Behind the robot's hinged glossy polycarbonate lid sits a fixed rear canopy, which also carries the start button. Please design it, 20,000 a year. Styling fixes the outer surface.

Datum: centre line, midway between the axles, y forward, floor at z = 0. The seam to the lid passes y = -74 at z = 150 and leans back 7 degrees; keep 0.2 mm off it. The rim follows the deck. The deck has screw seats at (±90, -94) and (0, -152), about 2.5 mm above its skin and 3 mm thick, with 4 mm holes for 3.5 x 13 screws from below.

The button's axis meets the surface at y = -108, tilted back 33 degrees. Its 30.4 mm key ends 2.4 mm under the surface. Its 41 mm flange bears upward at 6.8 mm depth, where a 46 mm polycarbonate cup is welded on. A finger presses with 4 N. The space inside floods.

The part must match a glossy polycarbonate lid and take a welded polycarbonate cup, so it is polycarbonate, moulded against a polished cavity. The wall is 3 mm outside the button's seat, and the rim stops 0.1 mm above the deck.

The key lies below the surface, so a finger needs a way in. A conical dish, about 46 mm wide and 41 mm fore and aft at the curved surface, runs down to the key at 4 mm depth. The hole there is 31.2 mm, 0.4 mm clear of the key all round, and smaller than the 41 mm flange, which therefore cannot come out. Behind the dish the wall is built down to a flat ring at 6.8 mm depth, 46.4 mm across. The button's flange seals on it and the cup's rim is welded to it.

The front flank of this seat is trimmed at the seam as the wall is. Left whole, some 1.5 to 2.5 mm under the surface it would reach about 0.15 mm past the seam, where it should stay 0.2 mm short, and could touch the lid. So up to 0.35 mm of it is taken off, back to the wall's own edge; the flat ring ends 0.9 mm behind that edge and stays whole.

Three 7.5 mm bosses hang from the roof to the deck's seats. Their 2.8 mm pilot holes take the screws' 10 mm of reach, then go on with draft, so the long bosses stay cored and sink less into the gloss face.

CAD program (CadQuery, mm):

```python
"""Canopy tail."""

import math
import cadquery as cq

WALL = 3
SEAM, RIM_GAP = 0.4, 0.1      # the canopy's rim stops just above the deck
CANOPY_SEAM_Y, CANOPY_SEAM_Z, CANOPY_SEAM_LEAN = -74, 150, 7
DECK_X = (0, 22, 50, 76, 98, 122, 148)
DECK_ROWS = (
    (-236, 185, 143, 145, 162, 177, 178, 162, 150, 142, 141),
    (-212, 186, 145, 147, 163, 178, 179, 163, 155, 152, 152),
    (-190, 187, 146, 148, 163, 177, 178, 166, 164, 168, 169),
    (-157, 189, 147, 149, 162, 173, 174, 170, 168, 173, 175),
    (-122, 190, 148, 149, 157, 166, 168, 167, 166, 168, 168),
    (-80, 189, 148, 149, 152, 156, 157, 158, 157, 157, 156),
    (-30, 176, 146, 146, 146, 147, 148, 148, 148, 148, 147),
    (25, 168, 142, 142, 142, 142, 143, 143, 144, 144, 143),
    (70, 167, 139, 139, 139, 139, 139, 141, 143, 144, 143),
    (100, 182, 137, 137, 137, 137, 137, 143, 153, 157, 155),
    (125, 192, 136, 136, 136, 135, 135, 147, 165, 168, 167),
    (157, 193, 135, 135, 135, 133, 134, 150, 171, 173, 172),
    (190, 191, 133, 133, 133, 132, 134, 149, 164, 166, 164),
    (213, 188, 129, 129, 129, 129, 131, 139, 149, 150, 147),
    (229, 186, 118, 118, 118, 118, 118, 120, 124, 124, 122),
    (234, 185, 97, 97, 97, 97, 97, 97, 97, 97, 96),
    (236, 184, 66, 66, 66, 66, 66, 66, 66, 66, 65))
CANOPY_NET = (
    ((0, -180, 120), (4, -180, 120), (8, -180, 120), (11, -175, 119), (22, -156, 116), (48, -152, 108), (88, -156, 90)),
    ((0, -169, 150), (4, -169, 150), (8, -169, 150), (11, -164, 149), (22, -143, 146), (56, -138, 135), (106, -140, 105)),
    ((0, -148, 186), (8, -148, 186), (15, -148, 186), (18, -143, 184), (35, -128, 176), (78, -126, 158), (118, -120, 112)),
    ((0, -124, 212), (14, -124, 212), (29, -124, 211), (33, -121, 208), (58, -116, 196), (98, -110, 168), (122, -99, 115)),
    ((0, -101, 227), (28, -101, 227), (56, -101, 226), (61, -100, 223), (82, -95, 205), (105, -89, 170), (123, -77, 115)),
    ((0, -78, 238), (35, -78, 238), (69, -78, 235), (74, -78, 231), (92, -72, 205), (108, -64, 172), (124, -51, 115)),
    ((0, -28, 251), (38, -28, 249), (73, -28, 244), (78, -28, 239), (98, -26, 212), (114, -23, 176), (127, -15, 115)),
    ((0, 28, 251), (36, 28, 249), (69, 27, 244), (76, 26, 238), (96, 24, 211), (111, 20, 174), (124, 14, 115)),
    ((0, 82, 239), (31, 81, 238), (59, 77, 232), (70, 73, 226), (89, 65, 204), (103, 54, 171), (118, 37, 115)),
    ((0, 126, 218), (25, 124, 217), (50, 116, 213), (64, 108, 207), (82, 94, 193), (98, 73, 164), (116, 51, 110)),
    ((0, 153, 188), (24, 151, 188), (48, 141, 186), (65, 127, 182), (82, 107, 173), (98, 84, 150), (117, 61, 99)),
    ((0, 151, 161), (24, 149, 161), (49, 140, 159), (68, 126, 155), (85, 108, 148), (101, 88, 130), (121, 69, 87)),
    ((0, 170, 141), (27, 168, 141), (56, 157, 139), (77, 140, 136), (94, 118, 130), (109, 96, 113), (128, 77, 75)),
    ((0, 192, 117), (32, 189, 117), (65, 176, 115), (89, 156, 112), (106, 130, 106), (120, 105, 93), (137, 85, 63)))
BUTTON_Y, BUTTON_TILT = -108, 33
CANOPY_SCREWS = ((90, -94), (-90, -94), (0, -152))
BOSS_D = 7.5
PILOT_D = 2.8
PILOT_L = 11
Z = cq.Vector(0, 0, 1)


def slope(degrees):
    return math.tan(math.radians(degrees))


def post(at, d, length, draft=0):
    """A round post or hole of diameter d at its foot; a negative draft widens it."""
    if draft:
        return cq.Solid.makeCone(d / 2, d / 2 - length * slope(draft), length, cq.Vector(*at), Z)
    return cq.Solid.makeCylinder(d / 2, length, cq.Vector(*at), Z)


def boss(seat, length, d=BOSS_D):
    """A screw boss from its seat to its root."""
    return post(seat, d, length, -0.7)


def pilot(at, depth=PILOT_L):
    """A pilot hole; past the screw's reach it goes on with draft, to core the boss."""
    hole = post(at, PILOT_D, min(depth, PILOT_L))
    if depth > PILOT_L + 1:
        x, y, z = at
        hole = hole.fuse(post((x, y, z + PILOT_L), PILOT_D, depth - PILOT_L, 0.8))
    return hole


def blend(points, steps=4):
    """Points along the smooth curve that a control polygon steers."""
    past = lambda a, b: tuple(2 * u - v for u, v in zip(a, b))
    p = [past(points[0], points[1]), *points, past(points[-1], points[-2])]
    spans = [(k, i / steps) for k in range(len(points) - 1) for i in range(steps)] + [(len(points) - 2, 1)]
    shares = lambda t: ((1 - t) ** 3, 3 * t ** 3 - 6 * t * t + 4, 3 * t * (1 + t - t * t) + 1, t ** 3)
    return [tuple(sum(w * q[i] for w, q in zip(shares(t), p[k:])) / 6 for i in range(3)) for k, t in spans]


def both_sides(rows):
    return [[(-x, y, z) for x, y, z in row[:0:-1]] + list(row) for row in rows]


def deck_net():
    rows = []
    for y, half, *z in DECK_ROWS:
        xs = [*DECK_X[:-1], min(DECK_X[-1], half - 26), half - 13, half - 1]
        rows.append([*((x, y, h) for x, h in zip(xs, z)), (half + 1, y, z[-1] - 18), (half + 3, y, z[-1] - 50)])
    return both_sides(rows)


def skin(points, depth=0):
    """The surface that lies depth under the outside of a body panel."""
    net = [[cq.Vector(*p) for p in row] for row in points]
    rows, columns = len(net), len(net[0])

    def normal(i, j):
        along = net[min(i + 1, rows - 1)][j] - net[max(i - 1, 0)][j]
        across = net[i][min(j + 1, columns - 1)] - net[i][max(j - 1, 0)]
        return along.cross(across).normalized()

    inward = depth * math.copysign(1, normal(rows // 2, columns // 2).dot(Z))
    sunk = [blend([(p - normal(i, j) * inward).toTuple() for j, p in enumerate(row)]) for i, row in enumerate(net)]
    grid = [[cq.Vector(*p) for p in blend(column)] for column in zip(*sunk)]
    return cq.Face.makeSplineApprox(grid, tol=0.05, minDeg=3, maxDeg=3)


def under(surface):
    """All that lies behind that surface."""
    return cq.Solid.extrudeLinear(surface, cq.Vector(0, 0, -420))


def panel(a, b):
    """The untrimmed wall between two surfaces."""
    sides = [cq.Face.makeRuledSurface(e, f) for e, f in zip(a.Edges(), b.Edges())]
    return cq.Solid.makeSolid(cq.Shell.makeShell([a, b, *sides]))


def meet(surface, x, y):
    """The height at which the upright line through a point meets that surface."""
    line = cq.Edge.makeLine(cq.Vector(x, y, -500), cq.Vector(x, y, 500))
    return sorted(v.Z for v in line.split(surface).Vertices())[1]


deck = skin(deck_net())
canopy = skin(both_sides(CANOPY_NET))
canopy_inside = skin(both_sides(CANOPY_NET), WALL)
button_z = round(meet(canopy, 0, BUTTON_Y), 1)


def turned(profile):
    """A profile (radius, height) turned about the button's axis."""
    plane = cq.Plane(origin=(0, BUTTON_Y, button_z), xDir=(1, 0, 0), normal=(0, -1, -slope(BUTTON_TILT)))
    return cq.Workplane(plane).polyline(profile).close().revolve(360, (0, 0), (0, 1))


def canopy_seat(x, y):
    return round(meet(deck, abs(x), y) + 2.5)


def canopy_seam(gap=SEAM / 2):
    """Everything ahead of the canopy's seam, and half of the gap."""
    ahead = cq.Vector(0, 1, slope(CANOPY_SEAM_LEAN)).normalized()
    origin = cq.Vector(0, CANOPY_SEAM_Y, CANOPY_SEAM_Z) - ahead * gap
    return cq.Workplane(cq.Plane(origin=origin, xDir=(1, 0, 0), normal=ahead)).rect(1400, 1400).extrude(700)


seats = [(x, y, canopy_seat(x, y)) for x, y in CANOPY_SCREWS]

underside = (
    turned([(0, -6.8), (23.2, -6.8), (32, 2), (0, 2)])
    .cut(canopy_seam(SEAM / 2 + 0.1), clean=False)      # the seat's front flank ends inside the wall, whose edge keeps the seam's gap
)
for seat in seats:
    underside = underside.union(boss(seat, 50), clean=False)
underside = underside.intersect(under(skin(both_sides(CANOPY_NET), WALL / 2)), clean=False)

tail = (
    cq.Workplane(obj=panel(canopy, canopy_inside))
    .cut(canopy_seam(), clean=False)
    .cut(under(skin(deck_net(), -RIM_GAP)), clean=False)
    .union(underside, clean=False)
    .cut(turned([(0, -7.6), (18.2, -7.6), (15.6, -4), (16.7, -4), (29, 4), (0, 4)]), clean=False)
)
for x, y, z in seats:
    depth = min(meet(canopy_inside, abs(x), y) - z - 3, 30)
    tail = tail.cut(pilot((x, y, z), depth), clean=False)

result = tail
```
